In a seed meter a small gearmotor turns a metering roller through one pair of spur gears, and this is the gear on the motor. Its mate has 46 teeth of module 1 and 20°, is 6 mm wide and made of hard-anodised aluminium, and its axis lies 33 mm away. The motor's shaft is 6 mm in diameter with a flat 2.5 mm from its centre. Torque is limited to 0.85 N m and speed to about 140 rpm, in both cases at this gear. The gear room is closed, but fine dust gets in and nobody greases it in the field. Needed: 240 a year.

The distance of 33 mm with 46 teeth leaves 20 teeth of module 1. That is enough to avoid undercut, and gears the motor down by 2.3.

At the limit the tooth force is 0.85 N m / 10 mm = 85 N. With a 6 mm face and a form factor of 0.32, the root sees 85 / (6 × 1 × 0.32) = 44 MPa, which brass carries easily. So the face need be no wider than the mate's.

Free-cutting brass is quick to turn and hob, does not rust, and runs tolerably against a hard-anodised gear with little grease.

Each tooth is thinned by 0.1 mm, so dust and small errors of distance do not jam the pair.

The bore is 6.06 mm with a flat, which takes the torque. Retaining compound only keeps the gear from walking along the shaft, so it needs no hub and no set screw.

The model, in FreeCAD:

```python
"""Pinion."""

import math
import FreeCAD as App
import Part
from FreeCAD import Vector

MODULE = 1
PINION_TEETH = 20
GEAR_W = 6
BACKLASH = 0.1
GEARMOTOR_SHAFT = 6
GEARMOTOR_FLAT = 2.5


def tan(degrees):
    return math.tan(math.radians(degrees))


def polar(radius, degrees):
    return Vector(radius * math.cos(math.radians(degrees)), radius * math.sin(math.radians(degrees)), 0)


def d_section(d, flat):
    """A round with one flat toward +x."""
    y = math.sqrt((d / 2) ** 2 - flat ** 2)
    top, bottom = Vector(flat, y, 0), Vector(flat, -y, 0)
    arc = Part.Arc(top, Vector(-d / 2, 0, 0), bottom).toShape()
    return Part.Face(Part.Wire([arc, Part.LineSegment(bottom, top).toShape()]))


PINION_BORE = (GEARMOTOR_SHAFT + 0.06, GEARMOTOR_FLAT + 0.03)  # the flat drives it, retaining compound keeps it on
teeth = PINION_TEETH
bore = PINION_BORE

pitch_r = MODULE * teeth / 2
base, root, tip = pitch_r * math.cos(math.radians(20)), pitch_r - 1.25 * MODULE, pitch_r + MODULE


def half_angle(r):
    roll = math.acos(min(base / r, 1))
    return math.degrees((math.pi * MODULE / 2 - BACKLASH) / 2 / pitch_r + tan(20) - math.radians(20) - math.tan(roll) + roll)


start = max(base, root)
radii = (start, (start + tip) / 2, tip)
edges = []
for k in range(teeth):
    middle = 360 * k / teeth
    rising = [polar(r, middle - half_angle(r)) for r in radii]
    falling = [polar(r, middle + half_angle(r)) for r in reversed(radii)]
    root_in = polar(root, middle - half_angle(start))
    root_out = polar(root, middle + half_angle(start))
    root_next = polar(root, middle + 360 / teeth - half_angle(start))
    if root < start:
        edges.append(Part.LineSegment(root_in, rising[0]).toShape())
    edges.append(Part.Arc(*rising).toShape())
    edges.append(Part.LineSegment(rising[-1], falling[0]).toShape())
    edges.append(Part.Arc(*falling).toShape())
    if root < start:
        edges.append(Part.LineSegment(falling[-1], root_out).toShape())
    edges.append(Part.LineSegment(root_out, root_next).toShape())

gear = Part.Face(Part.Wire(edges)).extrude(Vector(0, 0, GEAR_W))
gear = gear.cut(d_section(*bore).extrude(Vector(0, 0, GEAR_W)))

result = gear
Part.show(result)
```
